- Job: closes the outer end of a drone's left wing and carries the folding tip.
- Datum: x outboard from the centreline, y aft, z from the ground.
- The wing ends at x = 1013.8 and the tip starts at 1014.2. The rib reaches from the nose at y = 122 to the elevon's hinge at y = 344. Both curved skins, about 27 mm apart at most, are glued to it.
- Hinge: two 4 mm pins along y at x = 1022, z = 213. The tip's forks have slots 13.6 wide, centred on y = 164 and 196.
- Lock: a 6 mm pin along y at x = 1025.2, z = 235.5, in a slot 8.6 wide at y = 215.
- The wing spar, 2 mm thick and swept 24°, ends at x = 1008.
- Load: 9 N m of bending, about three times what 2 g brings. The tip folds down by 182°.
- 60 a year.

Two double-curved glue faces, a skewed spar socket, three eyes and a thin web in one piece would be slow to mill. I print it in PA12 powder and ream the bores in a jig, so the pins still run true.

Lock and hinge are 22.5 mm apart in height, so 9 N m puts 400 N on each. The lock's ear is 8 mm wide with a 6 mm radius, and its net section of 48 mm² sees 8 MPa of the nylon's 48. The two hinge tongues are 13 mm wide. The lock sits 19 mm behind the rear one, so they don't share the force evenly: the rear one takes 400 × 51 / 32 = 640 N, and the front one 240 N the other way. The rear neck is 9 mm deep at its radius, and 640 N at a lever of 8 mm bends it with 29 MPa; with the pull it sees 33 of the 48, so it holds. Both tongues stand out from the rib, so their necks are deep and blend in with a 4 mm radius; a sharp corner there would start a crack. Behind them the rib is solid for 11 mm.

Behind the lock's ear the web is 5 mm thick. Elsewhere it is a channel with a 1.6 mm web and 12 mm flanges for the skins' glue. A socket 26 mm long with 4 mm walls takes the spar. A small stop ends the tip's travel just past the locked place.

CAD program (FreeCAD, mm):

```python
"""Left end rib."""

import math

import FreeCAD as App
import Part
from FreeCAD import Vector

HALF_SPAN = 1410
FOLD_X = 517  # the wings fold here
TIP_X = 1014  # the tips fold here
WALL = 0.9  # skins as formed from 1 mm sheet; the wings' come up to 0.2 thicker from 1.2 mm
BOND = 0.15  # glue line between the rib and the skins
LINER = 1
TAIL_Y = 236  # open end of the cowl
LEADING_Y = [(0, -377), (40, -363), (80, -335), (120, -302), (160, -268), (200, -243), (250, -219), (350, -174), (517, -99), (800, 27), (1100, 161), (1410, 300)]
LEADING_Z = [(0, 238), (200, 239), (350, 237), (517, 233), (800, 226), (1000, 222), (1120, 221), (1220, 224), (1320, 230), (1410, 236)]
ROOT_TRAILING = (240, 120)
FOLD_TRAILING = (FOLD_X, 247)
KINK = (1151, 421)
RAKE = (1342, 375)
TIP = (HALF_SPAN, 300)
TRAILING_Z = [(0, 235), (120, 235), (240, 235), (350, 237), (517, 240), (800, 246), (1013, 249), (1151, 250), (1342, 247), (1410, 237)]
HALF_THICKNESS = [(0, 26), (150, 24), (350, 22), (517, 21), (800, 17), (1000, 14), (1151, 11), (1280, 6), (1360, 2), (1410, 0)]
CAMBER = 0.16  # of the half thickness, reflexed behind REFLEX of the chord
REFLEX = 0.8
SEAM = 0.4  # gap between wing and tip
PLY = 3
SLOT_PLAY = 0.2
LEAD_IN = 0.3
MAIN_Y = -16
WEB_T = 2
FOLD_RIB_X = FOLD_X - 11
SPAR_BEND_X = 582
SPAR_SWEEP = 24
WING_SPAR_END = 1008
SPAR_SOCKET = 26
SOCKET_WALL = 4
PIN_D = 6
FORK_W = 16
TONGUE_W = 8
GUIDE_BACK = FOLD_X - FOLD_RIB_X - PLY  # from the lock pin's axis to the inner face of the tip's rib
TIP_PIVOT = (1022, 213)
TIP_KNUCKLES = (164, 196)
TIP_KNUCKLE_R = 5
TIP_PIN_D, TIP_FORK_W, TIP_TONGUE_W = 4, 24, 13
KNUCKLE_SPAN = (TIP_KNUCKLES[0] - TIP_FORK_W / 2, TIP_KNUCKLES[1] + TIP_FORK_W / 2)
NECK_R, TIP_BRIDGE, HINGE_BLOCK = 4, 7, 11  # the knuckles blend into their ribs; what the tip's rib keeps above a tongue; the solid depth of the wing's rib
END_FLANGE = 12
END_WEB = 1.6
TIP_LOCK_X, TIP_LOCK_Y, TIP_LOCK_Z, EAR_R = TIP_X + SEAM / 2 + PLY + GUIDE_BACK, 215, 235.5, 6
TIP_STOP_GAP, TIP_STOP_Z = 0.15, 241
ELEVON_CHORD = 39
HINGE_GAP = 1


def fair(table):
    """A batten through a table of offsets: a natural cubic spline."""
    table = [(-a, b) for a, b in table[:0:-1]] + table
    a, b = zip(*table)
    h = [q - p for p, q in zip(a, a[1:])]
    lean, load = [0], [0]
    for i in range(1, len(h)):
        pivot = 2 * (h[i - 1] + h[i]) - h[i - 1] * lean[-1]
        load.append((6 * ((b[i + 1] - b[i]) / h[i] - (b[i] - b[i - 1]) / h[i - 1]) - h[i - 1] * load[-1]) / pivot)
        lean.append(h[i] / pivot)
    bend = [0] * len(a)
    for i in range(len(h) - 1, 0, -1):
        bend[i] = load[i] - lean[i] * bend[i + 1]

    def value(v):
        i = min(max(sum(k <= v for k in a) - 1, 0), len(h) - 1)
        t = (v - a[i]) / h[i]
        return (1 - t) * b[i] + t * b[i + 1] + h[i] ** 2 / 6 * (((1 - t) ** 3 - 1 + t) * bend[i] + (t**3 - t) * bend[i + 1])

    return value


leading_y, leading_z, trailing_z, half_thickness = (fair(t) for t in (LEADING_Y, LEADING_Z, TRAILING_Z, HALF_THICKNESS))


def blend(a, b, radius):
    """The larger of a and b, with the corner rounded."""
    return max(a, b) + max(radius - abs(a - b), 0) ** 3 / (6 * radius**2)


def line_at(p, q, x):
    return p[1] + (q[1] - p[1]) * (x - p[0]) / (q[0] - p[0])


def trailing_y(x):
    """The trailing edge with its kinks eased: the sections are laid out to it."""
    y = blend(ROOT_TRAILING[1], line_at(ROOT_TRAILING, FOLD_TRAILING, x), 25)
    y = -blend(-y, -line_at(FOLD_TRAILING, KINK, x), 12)
    y = -blend(-y, -line_at(KINK, RAKE, x), 45)
    return -blend(-y, -line_at(RAKE, TIP, x) - 8, 25)


def nose_y(x):
    return leading_y(x) + WALL


def inside_z(x, y, side):
    """Height of the inner face of the upper (1) or lower (-1) skin."""
    back = max(y - nose_y(x), 0)
    s = back / (trailing_y(x) - nose_y(x))
    t, ahead = max(half_thickness(x), 0), max(1 - s, 0)
    middle = leading_z(x) + (trailing_z(x) - leading_z(x)) * s
    middle += CAMBER * t * 9.5 * s * ahead * (REFLEX - s)
    return middle + side * (2.85 * t * math.sqrt(s) * ahead**1.25 * (1 - (0.08 if side > 0 else 0.3) * math.exp(-s / 0.1)) + BOND * (0.3 + min(s, 1)))


def skin_point(x, u, side, depth=0.0):
    """A point of the section at x, from the nose (u = 0) to past the trailing edge (u = 1), so far inside the inner face."""
    def inner(x, u):
        end = blend(TAIL_Y, trailing_y(x), 60) + 14
        y = nose_y(x) + (end - nose_y(x)) * 1.25 * u * u / (u + 0.25)
        return Vector(x, y, inside_z(x, y, side))

    here = inner(x, u)
    if not depth:
        return here
    way = inner(x, u + 0.004) - inner(x, max(u - 0.004, 0))
    normal = Vector(0, -way.z * side, way.y * side) if u else Vector(0, -1, 0)
    normal.normalize()
    slope = (inner(x + 1, u) - inner(x - 1, u)).dot(normal) / 2
    return here - normal * (depth * math.hypot(1, slope))


def from_nose(x, side, distance):
    """The u of the skin's point that lies so far from the nose."""
    near, far, nose = 0, 1, skin_point(x, 0, side)
    for _ in range(24):
        u = (near + far) / 2
        near, far = (u, far) if (skin_point(x, u, side) - nose).Length < distance else (near, u)
    return u


def spaced(a, b, steps):
    return [a + (b - a) * k / steps for k in range(steps + 1)]


def lines(points):
    return [Part.LineSegment(p, q).toShape() for p, q in zip(points, points[1:])]


def spline(points):
    curve = Part.BSplineCurve()
    curve.interpolate(Points=points, Parameters=[float(k) for k in range(len(points))])
    return curve.toShape()


def prism(points, z0=100, z1=400):
    corners = [Vector(x, y, z0) for x, y in points]
    return Part.Face(Part.makePolygon(corners + corners[:1])).extrude(Vector(0, 0, z1 - z0))


def hinge_y(x):
    return line_at(FOLD_TRAILING, KINK, x) - ELEVON_CHORD


def liners(x, depth, start, end, steps):
    """Points of the lower and the upper line so far inside the skins at x; start and end count from the nose."""
    return [[skin_point(x, u, side, depth) for u in spaced(from_nose(x, side, start), from_nose(x, side, end), steps)] for side in (-1, 1)]


def wing_spar_y(x):
    return MAIN_Y + max(x - SPAR_BEND_X, 0) * math.tan(math.radians(SPAR_SWEEP))


END_RIB_X = TIP_X - SEAM / 2 - END_FLANGE


def rod(d, y0, y1, x, z):
    return Part.makeCylinder(d / 2, y1 - y0, Vector(x, y0, z), Vector(0, 1, 0))


def bore(d, y0, y1, x, z):
    """A hole with a lead-in at either end."""
    r, a = d / 2, LEAD_IN
    corners = [(0, y0), (r + a, y0), (r, y0 + a), (r, y1 - a), (r + a, y1), (0, y1), (0, y0)]
    profile = Part.Face(Part.makePolygon([Vector(x + out, y, z) for out, y in corners]))
    return profile.revolve(Vector(x, 0, z), Vector(0, 1, 0), 360)


def block(x0, x1, y0, y1, z0, z1):
    return Part.makeBox(x1 - x0, y1 - y0, z1 - z0, Vector(x0, y0, z0))


def wing_room(x0, x1, depth, start, short):
    """The wing's room from x0 to x1, so far inside the skins, from start behind the nose to short of the trailing edge."""
    def section(x):
        low, high = liners(x, depth, start, trailing_y(x) - nose_y(x) - short, 30)
        return Part.Wire([spline(low), *lines([low[-1], high[-1]]), spline(high), *lines([high[0], low[0]])])

    return Part.makeLoft([section(x) for x in (x0, (x0 + x1) / 2, x1)], True, False)


def along_spar(x0, x1, width):
    way = Vector(math.cos(math.radians(SPAR_SWEEP)), math.sin(math.radians(SPAR_SWEEP)), 0)
    ends = [Vector(x, wing_spar_y(x), 0) for x in (x0, x1)]
    return prism([(p.x - s * way.y * width / 2, p.y + s * way.x * width / 2) for s in (1, -1) for p in ends[::s]])


def flanged_rib(spar_end, blocks):
    """A channel that closes the wing: both skins lie on its flanges, and the spar ends in its socket."""
    face = TIP_X - SEAM / 2
    room = wing_room(face - 50, face, BOND, 1, 24)
    piece = block(face - END_FLANGE, face + 1, 0, 500, 100, 400)
    piece = piece.cut(wing_room(face - END_FLANGE - 1, face - END_WEB, BOND + LINER, 4.5, 46))
    piece = piece.fuse([*blocks, along_spar(spar_end - SPAR_SOCKET, TIP_X, WEB_T + 2 * SOCKET_WALL)]).removeSplitter()
    piece = piece.common(room)
    return piece.cut(along_spar(spar_end - 40, spar_end + 0.2, WEB_T + SLOT_PLAY))


def across(edges, y, width):
    """A side view, made so wide about y."""
    profile = Part.Face(Part.Wire(edges))
    return profile.translated(Vector(0, y - width / 2, 0)).extrude(Vector(0, width, 0))


def neck_centre(y):
    """Centre of the radius by which the eye at y blends into the rib's underside."""
    x, z = TIP_PIVOT
    centre = round(max(inside_z(TIP_X, y + s * TIP_TONGUE_W / 2, -1) for s in (1, -1)) + BOND, 1) - NECK_R
    return x - math.sqrt((TIP_KNUCKLE_R + NECK_R) ** 2 - (centre - z) ** 2), centre


def tongue_top(y):
    return round(inside_z(TIP_X, y - TIP_TONGUE_W / 2, 1) - TIP_BRIDGE)


def knuckle(y):
    """An eye with its neck, and its back from the eye up to the wing's rib, nearly as deep as the wing."""
    (x, z), r, root = TIP_PIVOT, TIP_KNUCKLE_R, TIP_X - SEAM / 2
    neck_x, neck_z = neck_centre(y)
    top, throat = Vector(root + 1.5, 0, tongue_top(y)), neck_z + NECK_R + 0.5
    rise, run = top.z - z, top.x - x
    turn = math.atan2(rise, run) - math.acos(r / math.hypot(rise, run))
    touch = Vector(x + r * math.cos(turn), 0, z + r * math.sin(turn))

    def on_neck(angle):
        return Vector(neck_x + NECK_R * math.cos(angle), 0, neck_z + NECK_R * math.sin(angle))

    meet = math.atan2(z - neck_z, x - neck_x)
    neck_top, neck_end = Vector(neck_x, 0, neck_z + NECK_R), on_neck(meet)
    outline = lines([touch, top, Vector(root - 1, 0, top.z), Vector(root - 1, 0, throat), Vector(neck_x, 0, throat), neck_top])
    outline.append(Part.Arc(neck_top, on_neck((meet + math.pi / 2) / 2), neck_end).toShape())
    outline.append(Part.Arc(neck_end, Vector(x, 0, z - r), touch).toShape())
    return across(outline, y, TIP_TONGUE_W)


face = TIP_X - SEAM / 2
ear_low, ear_high = Vector(TIP_LOCK_X, 0, TIP_LOCK_Z - EAR_R), Vector(TIP_LOCK_X, 0, TIP_LOCK_Z + EAR_R)
ear = lines([ear_high, Vector(face - 1, 0, ear_high.z), Vector(face - 1, 0, ear_low.z), ear_low])
ear.append(Part.Arc(ear_low, Vector(TIP_LOCK_X + EAR_R, 0, TIP_LOCK_Z), ear_high).toShape())
blocks = [block(face - HINGE_BLOCK, TIP_X, *KNUCKLE_SPAN, 100, 400), block(face - 5, TIP_X, KNUCKLE_SPAN[0], TIP_LOCK_Y + FORK_W / 2, 100, 400)]

piece = flanged_rib(WING_SPAR_END, blocks)
piece = piece.cut(prism([*((x, hinge_y(x) - HINGE_GAP / 2 - 0.2) for x in (END_RIB_X - 1, TIP_X)), (TIP_X, 500), (END_RIB_X - 1, 500)]))
piece = piece.cut([rod(2 * NECK_R, y - TIP_TONGUE_W / 2, y + TIP_TONGUE_W / 2, *neck_centre(y)) for y in TIP_KNUCKLES])  # the necks run out without a notch
stop = block(face - 1, face + SEAM - TIP_STOP_GAP, TIP_KNUCKLES[0] + TIP_TONGUE_W / 2 + 2, TIP_KNUCKLES[1] - TIP_TONGUE_W / 2 - 2, TIP_STOP_Z - 4, TIP_STOP_Z)
piece = piece.fuse([*(knuckle(y) for y in TIP_KNUCKLES), across(ear, TIP_LOCK_Y, TONGUE_W), stop]).removeSplitter()
piece = piece.cut([*(bore(TIP_PIN_D, y - TIP_TONGUE_W / 2, y + TIP_TONGUE_W / 2, *TIP_PIVOT) for y in TIP_KNUCKLES), rod(PIN_D, TIP_LOCK_Y - 5, TIP_LOCK_Y + 5, TIP_LOCK_X, TIP_LOCK_Z)])

result = piece.removeSplitter()
Part.show(result)
```
